A lifting arm is a welded steel box that holds a pump and a switch box. This part closes the box across, once at the front and once at the rear.

- The arm's side plates have inner faces 270 mm apart.
- The wall stands on the arm's floor. A 3 mm lid lies on it, with its top 183 mm above the floor.
- The lid is held by M6 × 12 screws, 110 mm either side of the middle, which are undone for service.
- An off-centre pane twists the box with up to 785 N m; the wall must keep the side plates square.
- Dust and splashes should stay out.
- With two in each cart, 400 are needed a year.

The size follows from the box: 270 mm wide and 180 mm high, which leaves 3 mm for the lid. The choice left is the thickness, and the lid's screws decide it.

They go straight down into the wall's top edge. In a 12 mm plate an M6 thread has 3 mm of steel on either side, so no brackets or nuts are needed inside the box. Each hole has 14 mm of full thread, and the screw uses 9 mm of it.

As a bulkhead the plate has plenty in hand. The lid is only screwed to the walls, so it isn't counted on to close the box against twist. Even if one wall took the whole 785 N m in bending, its section, 180 mm high and 12 mm thick, would see about 12 MPa, and S235 yields at 235.

The wall is a plain rectangle, laser-cut from S235 and tapped in its edge. Front and rear are the same piece. It is welded in and powder coated with the arm, threads masked.

The model, in CadQuery:

```python
"""Arm wall, drawn lying flat: x runs across the arm from its middle, y up from the arm's floor, and z through the thickness."""

import cadquery as cq

SIDES = (-1, 1)
ARM_X = 135
ARM_LOW = -81
ARM_TOP = 110
ARM_WALL_T = 12
ARM_FLOOR_T = 8
LID_T = 3
LID_SCREW_X = 110


def tap(diameter, depth, pitch, place):
    """A blind thread, with its core hole three pitches deeper and the drill's point."""
    core, floor = (diameter - pitch) / 2, depth + 3 * pitch
    return (
        cq.Workplane("XY", origin=place)
        .polyline([
            (0, 0),
            (diameter / 2, 0),
            (diameter / 2, -depth),
            (core, -depth),
            (core, -floor),
            (0, -floor - 0.6 * core),
        ])
        .close()
        .revolve(360, (0, 0, 0), (0, 1, 0))
    )


ARM_WALL_H = ARM_TOP - LID_T - ARM_LOW - ARM_FLOOR_T

result = cq.Workplane("XY").box(2 * ARM_X, ARM_WALL_H, ARM_WALL_T, centered=(True, False, False))
for s in SIDES:
    result = result.cut(tap(6, 14, 1, (s * LID_SCREW_X, ARM_WALL_H, ARM_WALL_T / 2)))
```
